A filament feeder and its stepper motor hang on the flat outer face of a 20 mm wide upright, and this piece joins them to it. The motor is 42 mm square and 47 mm long, with a 22 mm pilot and four M3 threads on a 31 mm square. Its shaft is horizontal, parallel to the upright's face and 28 mm out from it. The feeder's body bolts through to the motor from the front, and its seat lies 10 mm to one side of the upright's centre line. M4 nuts slide in a slot on that centre line. A carriage runs up and down the upright on wheels at both its sides, and the heads of their bolts pass 1.25 mm behind the plane of the outer face. Motor and feeder weigh about 0.5 kg, and the motor adds a torque of up to 0.4 N m. With two on each printer, 4,000 are needed a year.

Two faces at a right angle call for one sheet with one bend: 2 mm DC01 steel, laser-cut, bent and painted black. No special tooling is needed.

The motor plate is 44 mm high. It has a 22.3 mm hole for the pilot and four 3.4 mm holes. The leg is 50 mm long: it lies on the upright's 20 mm and reaches 30 mm past it, over the carriage's wheel bolts, so it must stay flat and nothing may stand out from its back there. Two 4.5 mm holes, 26 mm apart, sit 10 mm behind the front seat, on the slot's centre line.

Weight and torque together give 0.5 x 9.81 x 0.028 + 0.4 = 0.54 N m. The upper screw therefore sees about 0.54 / 0.026 = 21 N. The plate takes this moment on edge, but the leg bends: 21 N x 10 mm on half its height, 22 x 2 mm, gives about 14 MPa.

Between leg and motor there are 5 mm, room for low screw heads with washers. The leg's screws go in before the motor. The bend has a 1.5 mm inside radius, and the free corners are rounded to 3 mm.

CAD program (build123d, mm):

```python
"""Feeder bracket.

The origin is on the shaft's axis, in the front seat: x points to the upright, y up, z forward along the shaft.
FEEDER_OUT runs from the upright's centre to the shaft, FACE from that centre to the upright's face.
"""

from build123d import *

PROFILE = 20
FACE = PROFILE / 2
M3_CLEAR = 3.4
M4_CLEAR = 4.5
MOTOR_BOLTS = 31
MOTOR_PILOT = 22
FEEDER_OUT = 38
ANGLE_T, ANGLE_R, ANGLE_W, ANGLE_LEG, ANGLE_SCREWS = 2, 1.5, 44, 50, 13
ANGLE_CORNER, ANGLE_PILOT = 3, MOTOR_PILOT + 0.3
DOWN = (Align.CENTER, Align.CENTER, Align.MAX)
CUT = Mode.SUBTRACT


def at(origin, z_dir, x_dir=None):
    """The place at origin whose z points along z_dir."""
    return Plane(origin=origin, x_dir=x_dir, z_dir=z_dir).location


def outline(points, plane=Plane.XY):
    """A sketch through (x, y) or (x, y, corner radius)."""
    area = sum(a[0] * b[1] - b[0] * a[1] for a, b in zip(points, points[1:] + points[:1]))
    with BuildSketch(plane) as sketch:
        Polygon(*[p[:2] for p in (points if area > 0 else points[::-1])], align=None)
        for x, y, radius in (p for p in points if len(p) == 3):
            fillet(sketch.vertices().sort_by_distance((x, y, 0))[0], radius)
    return sketch.sketch


FLANGE_X = FEEDER_OUT - FACE

t = ANGLE_T
angle = [(-ANGLE_W / 2, 0), (FLANGE_X, 0, ANGLE_R + t), (FLANGE_X, -ANGLE_LEG), (FLANGE_X - t, -ANGLE_LEG), (FLANGE_X - t, -t, ANGLE_R), (-ANGLE_W / 2, -t)]
with BuildPart() as part:
    extrude(outline(angle, Plane.XZ), ANGLE_W / 2, both=True)
    ends = part.edges().filter_by(Axis.Z).group_by(Axis.X)[0] + part.edges().filter_by(Axis.X).group_by(Axis.Z)[0]
    fillet(ends, ANGLE_CORNER)
    Cylinder(ANGLE_PILOT / 2, t, align=DOWN, mode=CUT)
    with GridLocations(MOTOR_BOLTS, MOTOR_BOLTS, 2, 2):
        Cylinder(M3_CLEAR / 2, t, align=DOWN, mode=CUT)
    with Locations(*[at((FLANGE_X, y, -FACE), (1, 0, 0)) for y in (-ANGLE_SCREWS, ANGLE_SCREWS)]):
        Cylinder(M4_CLEAR / 2, t, align=DOWN, mode=CUT)

result = part.part
```
